A vacuum oven's chamber, 318 mm square outside with 8 mm corners and up to 200 °C hot, has to be held in its painted cabinet by a part that also closes the gap round its mouth. Measured back from the cabinet's face, the part is welded behind a 372 mm square opening at 1.5 mm and bears at 20 mm on twelve ceramic spacers, 8 mm in diameter; M4 screws pass through these into the chamber's steel collar, three a side, 178 mm from the chamber's axis and at -123, 0 and 123 mm along the side. Shutting the door pulls the chamber back with 2.4 kN, and half the loaded chamber's weight, about 230 N, hangs here as well; 400 are made a year.

The part has to bridge 18.5 mm in depth between the front panel and the spacers. A pan folded from one laser-cut sheet does that, with its floor on the spacers and its four flanges reaching forward to the weld. I use 2 mm DC01, coated with the cabinet.

The flanges' inner faces stand 372 mm apart, in line with the opening. The floor's cut-out is 322 mm square, which leaves 2 mm round the chamber. A hot chamber grows about 0.5 mm a side, so metal never touches metal there.

Each screw takes 2,400 / 12 = 200 N. Their holes are 5.5 mm for M4, because the farthest screws, 216 mm from the axis, move 17 x 10⁻⁶ x 180 x 216 = 0.7 mm as the collar heats, and the hole allows 0.75 mm. The pan's corners are relieved for folding.

The model, in OpenSCAD:

```openscad
// Surround. z = 0 is the floor's rear face, on the spacers, 20 mm behind the cabinet's face;
// z runs forward to the weld, and the chamber's axis is at x = y = 0.

$fn = 96;

CLEAR = 5.5;  // holes for the M4 screws
PANEL = 1.5;
RECESS = 372;
RECESS_DEPTH = 18;
SURROUND_T = 2;
SURROUND_GAP = 2;
SLAB_Y = RECESS_DEPTH + SURROUND_T;
SURROUND_SCREWS = [for (x = [-123, 0, 123]) [x, 178]];  // on each of the four sides
CHAMBER = 318;
WALL = 3;
WALL_R = 5;
QUARTERS = [0, 90, 180, 270];
eps = 0.01;

module four_sides(points) {
    for (a = QUARTERS, point = points)
        rotate(a) translate(point) children();
}

module rounded_rectangle(w, h, r) {
    offset(r = r) square([w - 2 * r, h - 2 * r], center = true);
}

// Section of a sheet with two legs bent up at an inner radius of one thickness.
module channel(w, h, t) {
    intersection() {
        translate([0, h]) difference() {
            rounded_rectangle(w, 2 * h, 2 * t);
            rounded_rectangle(w - 2 * t, 2 * (h - t), t);
        }
        square([w, 2 * h], center = true);
    }
}

// One pair of flanges, folded up along y.
module folded(across, along, h, t) {
    rotate([90, 0, 0]) {
        linear_extrude(along - 5 * t, center = true)
            channel(across, h, t);
        linear_extrude(along - 2.5 * t, center = true)
            for (side = [-1, 1])
                translate([side * (across - t) / 2, h / 2 + 1.25 * t])
                    square([t, h - 2.5 * t], center = true);
    }
}

// Four flanges folded up, with relieved, nearly closed corners.
module pan(w, length, h, t) {
    folded(w, length, h, t);
    rotate(90) folded(length, w, h, t);
}

difference() {
    pan(RECESS + 2 * SURROUND_T, RECESS + 2 * SURROUND_T, SLAB_Y - PANEL, SURROUND_T);
    translate([0, 0, -eps])
        linear_extrude(SURROUND_T + 2 * eps)
            rounded_rectangle(CHAMBER + 2 * SURROUND_GAP, CHAMBER + 2 * SURROUND_GAP,
                              WALL_R + WALL + SURROUND_GAP);
    four_sides(SURROUND_SCREWS)
        translate([0, 0, -eps])
            cylinder(d = CLEAR, h = SURROUND_T + 2 * eps);  // wide for M4, as the hot collar grows
}
```
